Please draw a loose lid for the filling mouth of an adhesive hopper on a tiling robot. It is lifted off by gloved hands several times a day and must not slide off when the robot brakes or climbs a 1 in 10 ramp.

The mouth is a rectangle of 2 mm stainless sheet, 184 × 216 mm inside with square corners, and its rim is level. A safety grid lies 37 mm below the rim, with screw heads of 3 mm on it. The pump draws up to 30 l/min out of the hopper, so air must get in. Adhesive dries on everything and has to be knocked or washed off. 200 a year.

Acetal suits this lid because cement adhesive hardly sticks to it and washing doesn't attack it. At 200 a year it is milled from plate, without a mould.

The top is 204 × 236 × 10 mm and rests on the rim, overlapping its outside by 8 mm. Below it a spigot, 183 × 215 mm and 6 mm deep, drops into the mouth with 0.5 mm of play all round. That stops sliding in every direction without a latch, and it stays 28 mm clear of the screw heads. Corners of 5 mm radius fit the square mouth.

Two 30 mm holes, 60 mm apart, take two gloved fingers, so nothing stands up to be caked with adhesive. A broad finger is about 23 mm wide, and some 27 mm in a work glove, so 22 mm holes would be about 5 mm too narrow. The holes also let in enough air: 30 l/min through 1,410 mm² is only 0.35 m/s. The lid weighs about 1 kg.

The model, in build123d:

```python
"""Tank lid."""

from build123d import *

TANK_X = (156, 340)
TANK_T = 2
TANK_MOUTH_Y = (208, 428)
TANK_MOUTH = (TANK_X[1] - TANK_X[0], TANK_MOUTH_Y[1] - TANK_MOUTH_Y[0] - 2 * TANK_T)
TANK_LID_T = 10
TANK_LID_SPIGOT = 6
CUT = Mode.SUBTRACT


def level(z):
    return Plane.XY.offset(z)


def discs(plane, spots, d):
    with BuildSketch(plane) as sketch:
        with Locations(*spots):
            Circle(d / 2)
    return sketch.sketch


def span(width, middle=0):
    return middle - width / 2, middle + width / 2


def drill(plane, spots, d, depth):
    """Holes that go down from the plane; a negative depth goes up."""
    extrude(discs(plane, spots, d), -depth, mode=CUT)


def tank_lid_outline(z, margin):
    with BuildSketch(level(z)) as sketch:
        RectangleRounded(TANK_MOUTH[0] + 2 * margin, TANK_MOUTH[1] + 2 * margin, 5)
    return sketch.sketch


with BuildPart() as cap:
    extrude(tank_lid_outline(0, 10), TANK_LID_T)
    extrude(tank_lid_outline(0, -0.5), -TANK_LID_SPIGOT)
    drill(level(TANK_LID_T), [(0, y) for y in span(60)], 30, TANK_LID_T + TANK_LID_SPIGOT)  # holes for gloved fingers, which vent the tank too

result = cap.part
```
